A transformer's laminated core must not rattle in its bobbin, and its stack of 0.5 mm sheets may come out one sheet over or under the nominal 82 mm. I need a part to take up the gap at the front and rear of the centre limb.

Measure downward from the coil's mid-height. On each side the gap starts there at 0.5 mm and widens by 1 in 50 to the bobbin's lower end, 43.3 mm down. The seat is 31 mm wide at its narrowest. Below the bobbin the core's flat face continues, and the mounting plate lies 75.5 mm down.

The part goes in from below once the core is closed, and must hold itself until varnish is baked round it. After that it sees 100 Hz vibration and the heat of a coil whose hot spot may reach 130 °C. The bobbin wall behind it is only 1.4 mm of plastic. Quantity: 10,000 a year, two per unit.

A fixed shim would suit only one stack height, so I use a wedge with the seat's own taper of 1 in 50. It bears evenly along the seat, which spares the 1.4 mm bobbin wall, and so slight a taper holds by friction until the varnish is baked.

One sheet changes the gap on each side by 0.25 mm, which moves the wedge 0.25 × 50 = 12.5 mm. With the nominal stack its tip stops 15 mm below mid-height, so a thin stack still finds seat ahead of it.

At 42 mm long, it then stands 13.7 mm out of the bobbin. Even after going 12.5 mm deeper, 1.2 mm is left to push on. With a thick stack the head stays 6 mm above the plate.

The thickness runs from 0.8 to 1.64 mm, and the 30 mm width leaves at least 0.5 mm a side in the seat. I mould it in glass-filled polyamide, parted at the flat face, so a simple two-plate tool makes it.

The model, in FreeCAD:

```python
"""Wedge. Y = 0 is the coil's mid-height and +Y points up, so depths below it are negative.
Z = 0 is the core's flat face and +Z points to the bobbin wall."""

import FreeCAD as App
import Part
from FreeCAD import Vector

STACK = 82
BORE_L = STACK + 1
WEDGE_W, WEDGE_L, WEDGE_TAPER = 30, 42, 1 / 50
WEDGE_TIP = -15  # a sheet more or less in the stack moves it 12.5 along its seat

tip, head, gap = WEDGE_TIP, WEDGE_TIP - WEDGE_L, (BORE_L - STACK) / 2
x = -WEDGE_W / 2
profile = Part.makePolygon([
    Vector(x, head, 0),
    Vector(x, tip, 0),
    Vector(x, tip, gap - WEDGE_TAPER * tip),
    Vector(x, head, gap - WEDGE_TAPER * head),
    Vector(x, head, 0),
])
wedge = Part.Face(profile).extrude(Vector(WEDGE_W, 0, 0))

result = wedge
Part.show(result)
```
